Twelve lithium cells, 840 g in all, ride on a quadcopter's back in a removable pack. The body of that pack is wanted, 40 a year. Datum: the pack's long axis, lengths from its rear end face.

- Contents: two blocks of six cells, each 43.3 wide and 65.1 high. With end insulators (44 x 65) and foam they fill 147.4 mm, go in from the front, and are pressed aft with 45 N.
- Behind them, 12.6 mm is needed for leads to turn.
- A cover closes each end with four M2.5 screws at (±25.5, ±30). The rear cover's top edge lies 32 mm above the axis, the front one's 34.
- The pack drops between rails 48 mm apart, which run from 8 to 62 mm and from 125 to 150 mm. Anything wider must lie outside those lengths. A wall stands at 166.5 mm.
- It is handled daily outdoors; low mass matters.

Most of this part is skin, so its mass lies in the wall. I print it in PA12 powder with 1.2 mm walls, standing upright so that the long bore stays true. Outside it is 47 x 68 mm and 160 long, with 0.5 mm to each rail.

The bore is 44.6 x 65.6 mm and takes the cell blocks with 0.25 mm above and below. It stops 12.6 mm from the rear end, where the wall thickens to 3.6 mm. That ledge catches the rear insulator by about 2 mm all round, takes the 45 N, and leaves the space behind it free for the leads.

The cover screws lie outside the skin, so each end has four round ears, 7.6 mm across, with holes for M2.5 heat-set inserts. They are 7.5 mm long and so end before the rear rails begin and start after the front rails end. Over the last 10.6 mm the top slopes down by 2 mm to meet the lower rear cover.

The part in FreeCAD (millimetres):

```python
"""Battery case. y runs forward along the pack's long axis, z up; the rear end face lies at y = -108."""

import FreeCAD as App
import Part
from FreeCAD import Vector

SIDES = (-1, 1)
LEAD = 0.3  # lead-in chamfer
PACK_W, PACK_H, PACK_WALL, PACK_R, PACK_Y = 47, 68, 1.2, 3.5, (-108, 52)
EARS, EAR_D, EAR_L = [(a * 25.5, b * 30) for a in SIDES for b in SIDES], 7.6, 7.5
FRAME_DIP = 2
BAY_WALL = PACK_WALL + 2.4  # round the bay in which the leads turn; the cells stop on its edge
CELL_L = 70.2
STRIP_T = 0.2
SEPARATOR_T = 0.5
HOLDER_T = 1.5
FOAM_GAP = 2.7
CELLS_FRONT = PACK_Y[1] - FOAM_GAP - HOLDER_T - STRIP_T
CELLS_MID = CELLS_FRONT - CELL_L - STRIP_T - SEPARATOR_T / 2
CELLS_REAR = CELLS_MID - SEPARATOR_T / 2 - STRIP_T - CELL_L


def insert_hole(thread, depth):
    """Hole for a heat-set insert, sunk from z = 0."""
    r = (thread + 1) / 2
    hole = Part.makeCylinder(r, depth, Vector(0, 0, -depth))
    return hole.fuse(Part.makeCone(r, r + LEAD, LEAD, Vector(0, 0, -LEAD)))


def pack_slab(inset, y0, y1):
    w, h = PACK_W - 2 * inset, PACK_H - 2 * inset
    box = Part.makeBox(w, y1 - y0, h, Vector(-w / 2, y0, -h / 2))
    long_edges = [e for e in box.Edges if e.BoundBox.XLength < 0.01 and e.BoundBox.ZLength < 0.01]
    return box.makeFillet(max(PACK_R - inset, 1), long_edges)


def end_placement(end, x, z):
    """A spot on an end of the case, z pointing out of it and x towards the middle."""
    turn = App.Rotation(Vector(-x, 0, 0), Vector(0, 0, end * x), Vector(0, end, 0), "ZXY")
    return App.Placement(Vector(x, PACK_Y[end > 0], z), turn)


ledge = CELLS_REAR - STRIP_T - HOLDER_T
spots = [end_placement(end, x, z).toMatrix() for end in SIDES for x, z in EARS]

ear = Part.makeCylinder(EAR_D / 2, EAR_L, Vector(0, 0, -EAR_L))
ear = ear.makeFillet(2, [e for e in ear.Edges if abs(e.CenterOfMass.z + EAR_L) < 0.01])

part = pack_slab(0, *PACK_Y)
dip = Part.Face(Part.makePolygon([
    Vector(-PACK_W, PACK_Y[0], PACK_H / 2 - FRAME_DIP),
    Vector(-PACK_W, ledge - 2, PACK_H / 2),
    Vector(-PACK_W, PACK_Y[0], PACK_H / 2),
    Vector(-PACK_W, PACK_Y[0], PACK_H / 2 - FRAME_DIP),
]))
part = part.cut(dip.extrude(Vector(2 * PACK_W, 0, 0)))
part = part.multiFuse([ear.transformed(m) for m in spots]).removeSplitter()
part = part.cut(pack_slab(PACK_WALL, ledge, PACK_Y[1]))
part = part.cut(pack_slab(BAY_WALL, PACK_Y[0], ledge))
hole = insert_hole(2.5, 5.6)
for m in spots:
    part = part.cut(hole.transformed(m))

result = part.removeSplitter()
Part.show(result)
```
